- Body of a toilet shut-off valve: water enters from the wall and leaves sideways into a hose. 200,000 a year.
- Datum: the crossing of the inlet and outlet axes, at 90°; z points to the handle.
- Wall: male 1/2-14 NPS, at least 12 mm long, ending at z = -65. A cover plate with a 21.2 mm bore slides behind it. A spanner screws the body in.
- Hose: male 9/16-24 UNEF ending at x = 25, with a 9.6 mm tube socket and a 12 mm mouth.
- Stem: M14 x 1.25, rising 3.75 mm. Shut, its rim (10.8 to 12.4 mm across) lands at z = -4.5 round a rubber washer with an 8.6 mm face.
- Stem seal: 15.2 mm across and 2.8 high, on a 1 mm washer, under an M20 x 1 nut that seats at z = 17.
- 20 bar; 200 N sideways at z = 38; at most 15 kPa lost at 8 L/min.
- Our lathes can't groove an end face.

The side outlet would need 50 mm bar, so the body is hot forged in brass CW617N, in one piece with its nipple. It is then turned at three ends and chromed. The dies part on the plane of both axes, with 3° of draft. The forged hexagon, 25.5 mm across flats, takes a 26 mm spanner.

The knock decides the nipple. With 12 mm of thread in the wall, 200 N × 91 mm = 18 N m. Over a 15.5 mm bore and a thread root near 18.3 mm, that gives about 62 MPa.

The seat is a flat land, as a raised ring would need a face groove. Its 8.2 mm bore loses about 13 kPa at 8 L/min, with a loss factor of 4, and its edge is rounded to 0.4 mm for the rubber. A 16 mm chamber leaves 1.8 mm round the stem's rim for the flow to the side port.

Seat, stem thread and stuffing box are all cut from the neck's end, so they share one axis.

CAD program (FreeCAD, mm):

```python
"""Body."""

import FreeCAD as App
import Part
from FreeCAD import Vector
from math import asin, cos, radians, sin, sqrt, tan

INCH = 25.4
WALL_D = 21
OUTLET_D = 9 / 16 * INCH
DRIVE_D = 14
NECK_D, NECK_P = 20, 1  # packing nut on body
RELIEF = 1.7
NECK_ROOT = NECK_D - 1.4 * NECK_P
FORGE_DRAFT = 3
DRILL_POINT = 140
BARREL_D, BARREL_FLATS, BARREL_TOP, FORGE_R = 23.5, 20.5, 9.5, 1.5
HEX_AF, HEX_BOTTOM, HEX_TOP, HEX_CONE, HEX_CHAMFER = 25.5, -23.5, -11.5, 3.2, 1.2  # as forged, for a 26 mm spanner
NIPPLE_L = 41.5
WALL_CHAMFER = 1.2
UNDERCUT_W = 1.5
UNDERCUT_D = 20.4
NIPPLE_BORE, NIPPLE_DEPTH = 15.5, 51
BOSS_D, BOSS_END, BOSS_R, BLEND_R = 16, 13, 1.2, 4
OUTLET_END = 25
OUTLET_CHAMFER = 0.6
TUBE_D, TUBE_DEPTH, MOUTH_D = 9.6, 5, 12  # socket and 90 degree cone of a 3/8 inch compression end
MOUTH_DEPTH = (MOUTH_D - TUBE_D) / 2
NECK_TOP, CHAMFER = 17, 0.6
BOX_D, BOX_H, BOX_CHAMFER, BACKING_T = 15.2, 2.8, 0.3, 1  # the stuffing box, above the backing washer
CHAMBER_D, CHAMBER_TOP, SEAT_BORE, SEAT_R = 16, 4.3, 8.2, 0.4
SEAT_Z = -4.5  # the seat is a turned land with a rounded edge in place of a raised ring
INLET_END, BACKING_Z = HEX_BOTTOM - NIPPLE_L, NECK_TOP - BOX_H - BACKING_T
UP, ALONG_OUTLET = Vector(0, 0, 1), Vector(1, 0, 0)


def half_section(*points, axis=UP):
    """The half section of a round piece, from (diameter, height) points."""
    across = ALONG_OUTLET if axis == UP else UP
    return [across * (d / 2) + axis * z for d, z in points]


def turned(*points, axis=UP):
    """A round piece, from the (diameter, height) points of its half section."""
    section = half_section(*points, axis=axis)
    return Part.Face(Part.makePolygon(section + section[:1])).revolve(Vector(), axis, 360)


def corners(across_flats):
    return across_flats / cos(radians(30))


def lean(height, angle):
    return height * tan(radians(angle))


def drill_cone(d, inner=0):
    """How deep a drill's point runs on, from its full diameter to an inner one."""
    return lean((d - inner) / 2, 90 - DRILL_POINT / 2)


def upright_edges(prism):
    return [e for e in prism.Edges if e.BoundBox.ZLength > 1]


def edges_within(shape, low, high):
    """The edges that lie wholly in the box between two corners."""
    box = App.BoundBox(*low, *high)
    return [e for e in shape.Edges if box.isInside(e.BoundBox)]


def forged_form():
    """The faces of the body that stay as forged; the dies part on the plane of the two axes."""
    side, tip = HEX_AF / 2, corners(HEX_AF) / 2
    edge, foot = side - lean(tip / 2, FORGE_DRAFT), HEX_TOP - HEX_CONE
    # wrench hexagon, drafted from the parting line
    outline = [(side, 0), (edge, tip / 2), (0, tip), (-edge, tip / 2), (-side, 0), (-edge, -tip / 2), (0, -tip), (edge, -tip / 2), (side, 0)]
    hexagon = Part.Face(Part.makePolygon([Vector(x, y, HEX_BOTTOM) for x, y in outline])).extrude(UP * (HEX_TOP - HEX_BOTTOM))
    hexagon = hexagon.makeFillet(FORGE_R, [e for e in upright_edges(hexagon) if abs(e.CenterOfMass.y) > 1])
    hexagon = hexagon.common(
        turned((0, HEX_BOTTOM), (HEX_AF - 1, HEX_BOTTOM), (2 * tip, HEX_BOTTOM + HEX_CHAMFER), (2 * tip, foot),
               (BARREL_FLATS - 0.5, HEX_TOP), (0, HEX_TOP))
    )
    # barrel with two flats, and the outlet's boss
    x, y = sqrt(BARREL_D ** 2 - BARREL_FLATS ** 2) / 2, BARREL_FLATS / 2
    a, b, c, d = Vector(x, -y, foot), Vector(x, y, foot), Vector(-x, y, foot), Vector(-x, -y, foot)
    barrel = Part.Face(Part.Wire([
        Part.Arc(a, Vector(BARREL_D / 2, 0, foot), b).toShape(),
        Part.makeLine(b, c),
        Part.Arc(c, Vector(-BARREL_D / 2, 0, foot), d).toShape(),
        Part.makeLine(d, a),
    ])).extrude(UP * (BARREL_TOP - foot))
    barrel = barrel.makeFillet(FORGE_R, upright_edges(barrel))
    # the boss's seam is turned to the side, clear of the barrel's top chamfer
    boss = Part.makeCylinder(BOSS_D / 2, BOSS_END, Vector(), ALONG_OUTLET).rotated(Vector(), ALONG_OUTLET, -90)
    reach = BOSS_D / 2 + 0.5
    form = hexagon.fuse(barrel).fuse(boss).removeSplitter()
    form = form.makeFillet(BOSS_R, edges_within(form, (0, -reach, -reach), (BOSS_END - 0.5, reach, reach)))
    return form.cut(turned((NECK_D, BARREL_TOP), (NECK_D + 7, BARREL_TOP - 1.5), (NECK_D + 7, BARREL_TOP)))


NECK = [(NECK_D - 2 * CHAMFER, NECK_TOP), (NECK_D, NECK_TOP - CHAMFER)]
BLEND_END = BOSS_END + sqrt(BLEND_R ** 2 - (BLEND_R - (BOSS_D - OUTLET_D) / 2) ** 2)
OUTLET = [(OUTLET_D - 2 * OUTLET_CHAMFER, OUTLET_END), (OUTLET_D, OUTLET_END - OUTLET_CHAMFER), (OUTLET_D, BLEND_END)]
WALL_END = [(WALL_D - 2 * WALL_CHAMFER, INLET_END), (WALL_D, INLET_END + WALL_CHAMFER)]
BOX = [(BOX_D + BOX_CHAMFER, NECK_TOP), (BOX_D, NECK_TOP - BOX_CHAMFER), (BOX_D, BACKING_Z)]

floor, socket_end, undercut = INLET_END + NIPPLE_DEPTH, OUTLET_END - TUBE_DEPTH, HEX_BOTTOM - UNDERCUT_W

# threaded neck, nipple and outlet
neck = turned((0, NECK_TOP), *NECK, (NECK_D, BARREL_TOP + RELIEF), (NECK_ROOT, BARREL_TOP + RELIEF),
              (NECK_ROOT, BARREL_TOP), (0, BARREL_TOP))
nipple = turned((0, INLET_END), *WALL_END, (WALL_D, undercut), (UNDERCUT_D, undercut),
                (UNDERCUT_D, HEX_BOTTOM), (0, HEX_BOTTOM))
half_turn = asin((BLEND_END - BOSS_END) / BLEND_R) / 2
blend_middle = (OUTLET_D + 2 * BLEND_R * (1 - cos(half_turn)), BLEND_END - BLEND_R * sin(half_turn))
*side, middle = half_section((BOSS_D, BOSS_END), (0, BOSS_END), (0, OUTLET_END), *OUTLET, blend_middle, axis=ALONG_OUTLET)
blend = Part.Arc(side[-1], middle, side[0]).toShape()
outlet = Part.Face(Part.Wire(Part.makePolygon(side).Edges + [blend])).revolve(Vector(), ALONG_OUTLET, 360)
body = forged_form().fuse(neck).fuse(nipple).fuse(outlet).removeSplitter()

# stuffing box, drive thread, chamber, seat and inlet
bore = turned((0, NECK_TOP), *BOX, (DRIVE_D, BACKING_Z), (DRIVE_D, CHAMBER_TOP), (CHAMBER_D, CHAMBER_TOP), (CHAMBER_D, SEAT_Z), (SEAT_BORE, SEAT_Z),
              (SEAT_BORE, floor + drill_cone(NIPPLE_BORE, SEAT_BORE)), (NIPPLE_BORE, floor), (NIPPLE_BORE, INLET_END), (0, INLET_END))
body = body.cut(bore)
reach = SEAT_BORE / 2 + 0.5
body = body.makeFillet(SEAT_R, edges_within(body, (-reach, -reach, SEAT_Z - 0.01), (reach, reach, SEAT_Z + 0.01)))

# side port
port = turned((0, OUTLET_END), (MOUTH_D, OUTLET_END), (TUBE_D, OUTLET_END - MOUTH_DEPTH), (TUBE_D, socket_end),
              (SEAT_BORE, socket_end - drill_cone(TUBE_D, SEAT_BORE)), (SEAT_BORE, 0), (0, 0), axis=ALONG_OUTLET)

result = body.cut(port)
Part.show(result)
```
